Close the gear room of a micro servo, carry the upper ends of its shafts and hold the servo in its mount. Heights are from the servo's base; y runs from mid-length towards the output.

The cover sits on a 12×23 mm body at z 19.4, over 0.6 mm locating lips set 0.72 in from the outside. Four M1.2 screws at x ±5, y ±10.5 reach z 22.6. At y 5.5 sits a 6×10×2.5 ball bearing from z 24.5; its shaft leaves upwards, 4.95 across. Bushes press in from below, with flanges on z 24.5: 2.2×1.8 at y −0.95 and 2×1.3 at y −6.45. The largest wheel, 10.32 across, turns at y 5.5.

The mount takes M2 screws on 28×7 mm, with its face at z 20.4 and 35 mm of length free. At stall the bearing pushes sideways with 313 N; the mount resists 1.2 N m together with the horn's side load, 120 N on the shaft at z 31. Yearly: 5,000.

A 10 mm bearing in a 12 mm body leaves 1.0 mm of metal each side. That asks for a stiff material and an accurate seat, so the cover is milled from 6061-T6, with all its seats cut in the second set-up.

The gear room has 0.7 mm walls, which give the 10.32 mm wheel 0.14 mm each side. The roof is 3.0 mm thick, enough to bury both bushes. The bearing slides into a 10.01 mm seat and has 0.08 mm of end play below a shoulder that touches only its outer ring. Above that shoulder the plain roof would be only 0.32 mm thick around the shaft, so a 9 mm boss adds 1 mm there.

The mounting tabs are part of the same piece, 1.5 mm thick and 31.8 mm over both. Stall torque loads each end with 1,200 ÷ 28 = 43 N, and the side load adds up to 120 × 19.5 ÷ 28 = 84 N at the output's end, 127 N in all. The side load also tips the servo: a screw 9.5 mm from the tab's far edge pulls with up to 120 × 10.6 ÷ 2 ÷ 9.5 = 67 N, 2.5 mm from the body. On half the tab's width that bends the root to 67 × 2.5 ÷ 2.25 = 74 N/mm², well under the alloy's yield of 276. Each tab has two 2.2 mm holes and an open slot. The screws get 3.2 mm of thread.

The model, in CadQuery:

```python
"""Gear cover."""

import math
import cadquery as cq

WIDTH, LENGTH, HEIGHT = 12, 23, 27.5
CORNER_R = 0.8
UPPER_SEAM = 19.4
TOP_CHAMFER = 0.4
ROOT_R = 0.2
EDGE_BREAK = 0.1
BOSS_D, BOSS_TOP, BOSS_CHAMFER, SHAFT_HOLE_D = 9, 28.5, 0.4, 5.3
TAB_SPAN, TAB_Z, TAB_T, TAB_R = 31.8, 20.4, 1.5, 1.5
TAB_HOLE_D, TAB_HOLE_PITCH = 2.2, (7, 28)  # for M2 screws
TAB_SLOT_W, TAB_SLOT_PITCH = 2, 27
SCREW_PITCH = (10, 21)
CASE_THREAD = 1.2
CASE_PITCH = 0.25
CASE_TAP_DEPTH = 3.7
CASE_DRILL_DEPTH = 4.3
DRILL_POINT = 140


def centres(module, counts):
    return module * sum(counts) / 2


STAGE_3 = (0.2, (10, 45))  # module, tooth counts
STAGE_4 = (0.3, (10, 33))
OUTPUT_Y = 5.5
MIDDLE_Y = OUTPUT_Y - centres(*STAGE_4)  # axis of the first and third gear
END_Y = MIDDLE_Y - centres(*STAGE_3)  # axis of the second gear
WALL, ROOM_R = 0.7, 3.5  # of the gear room
SMALL_LEAD_IN = 0.15
ROOF_Z = 24.5
UPPER_BUSH = (2.2, 1.8)  # seat diameter, shank length
END_BUSH = (2, 1.3)
REAM_ROOM = 0.7
UPPER_BEARING = (6, 10, 2.5)
UPPER_BEARING_Z = ROOF_Z
SHOULDER_W = 0.4
RELIEF_H = 0.1
SEAT_PLAY = 0.01
OUTPUT_END_PLAY = 0.08
UPPER_SEAT_D = UPPER_BEARING[1] + SEAT_PLAY
SHOULDER_Z = UPPER_BEARING_Z + UPPER_BEARING[2] + OUTPUT_END_PLAY
SCREW_PLACES = [(sx * SCREW_PITCH[0] / 2, sy * SCREW_PITCH[1] / 2) for sx, sy in ((-1, -1), (1, -1), (1, 1), (-1, 1))]


def level(z):
    return cq.Workplane("XY", origin=(0, 0, z))


def turned(points):
    """A solid of revolution about z from its (radius, z) corners."""
    return cq.Workplane("XZ").polyline(points).close().revolve(360, (0, 0, 0), (0, 1, 0))


def point_h(d):
    return d / 2 / math.tan(math.radians(DRILL_POINT / 2))


def tapped_hole(thread, pitch, tap_depth, drill_depth):
    """A blind tapped hole that runs up from z = 0."""
    core_d = thread - pitch
    return turned([(0, 0), (thread / 2, 0), (thread / 2, tap_depth), (core_d / 2, tap_depth), (core_d / 2, drill_depth), (0, drill_depth + point_h(core_d))])


def seat(d, depth, lead_in):
    """A flat-bottomed bore from z = 0 with a chamfered mouth; it runs down if depth is negative."""
    return turned([(0, 0), (d / 2 + lead_in, 0), (d / 2, math.copysign(lead_in, depth)), (d / 2, depth), (0, depth)])


tabs = (
    level(TAB_Z)
    .rect(WIDTH, TAB_SPAN)
    .extrude(TAB_T)
    .edges("|Z")
    .fillet(TAB_R)
    .cut(level(TAB_Z).rarray(*TAB_HOLE_PITCH, 2, 2).circle(TAB_HOLE_D / 2).extrude(TAB_T))
    .cut(
        level(TAB_Z)
        .pushPoints([(0, TAB_SPAN / 2), (0, -TAB_SPAN / 2)])
        .slot2D(TAB_SPAN - TAB_SLOT_PITCH + TAB_SLOT_W, TAB_SLOT_W, 90)
        .extrude(TAB_T)
    )
    .faces(">Z")
    .edges()
    .chamfer(EDGE_BREAK)
)

tab_roots = (
    level(TAB_Z)
    .rect(WIDTH + 2, LENGTH + 1)
    .extrude(TAB_T)
    .union(level(TAB_Z + TAB_T).rect(WIDTH, LENGTH).extrude(1).edges("|Z").fillet(CORNER_R))
    .edges(
        cq.selectors.BoxSelector(
            (-WIDTH / 2 - 0.1, -LENGTH / 2 - 0.1, TAB_Z + TAB_T - 0.1),
            (WIDTH / 2 + 0.1, LENGTH / 2 + 0.1, TAB_Z + TAB_T + 0.1),
        )
    )
    .fillet(ROOT_R)
    .intersect(cq.Workplane("XY").box(WIDTH - 3 * EDGE_BREAK, TAB_SPAN, HEIGHT, centered=(True, True, False)))
)

cover = (
    level(UPPER_SEAM)
    .rect(WIDTH, LENGTH)
    .extrude(HEIGHT - UPPER_SEAM)
    .edges("|Z")
    .fillet(CORNER_R)
    .faces(">Z")
    .edges()
    .chamfer(TOP_CHAMFER)
    .union(tabs)
    .union(tab_roots)
)

# Boss round the output
cover = (
    cover.union(level(HEIGHT).center(0, OUTPUT_Y).circle(BOSS_D / 2).extrude(BOSS_TOP - HEIGHT))
    .faces(">Z")
    .edges()
    .chamfer(BOSS_CHAMFER)
    .edges(cq.selectors.NearestToPointSelector((0, OUTPUT_Y, HEIGHT)))
    .fillet(ROOT_R)
)

# Gear room
cover = cover.cut(
    level(UPPER_SEAM)
    .rect(WIDTH - 2 * WALL, LENGTH - 2 * WALL)
    .extrude(ROOF_Z - UPPER_SEAM)
    .edges("|Z")
    .fillet(ROOM_R)
)
room_mouth = cover.faces("<Z").val().innerWires()[0].Edges()
cover = cover.newObject(room_mouth).chamfer(SMALL_LEAD_IN)

# Bearing seat; its shoulder touches the outer ring only
cover = (
    cover.cut(seat(UPPER_SEAT_D, SHOULDER_Z - ROOF_Z, EDGE_BREAK).translate((0, OUTPUT_Y, ROOF_Z)))
    .cut(level(ROOF_Z).center(0, OUTPUT_Y).circle(UPPER_SEAT_D / 2 - SHOULDER_W).extrude(SHOULDER_Z + RELIEF_H - ROOF_Z))
    .cut(level(ROOF_Z).center(0, OUTPUT_Y).circle(SHAFT_HOLE_D / 2).extrude(BOSS_TOP - ROOF_Z))
)

# Seats of the bushes
for y, (seat_d, shank) in ((MIDDLE_Y, UPPER_BUSH), (END_Y, END_BUSH)):
    cover = cover.cut(seat(seat_d, shank + REAM_ROOM, EDGE_BREAK).translate((0, y, ROOF_Z)))

screw_hole = tapped_hole(CASE_THREAD, CASE_PITCH, CASE_TAP_DEPTH, CASE_DRILL_DEPTH)
for x, y in SCREW_PLACES:
    cover = cover.cut(screw_hole.translate((x, y, UPPER_SEAM)))

result = cover
```
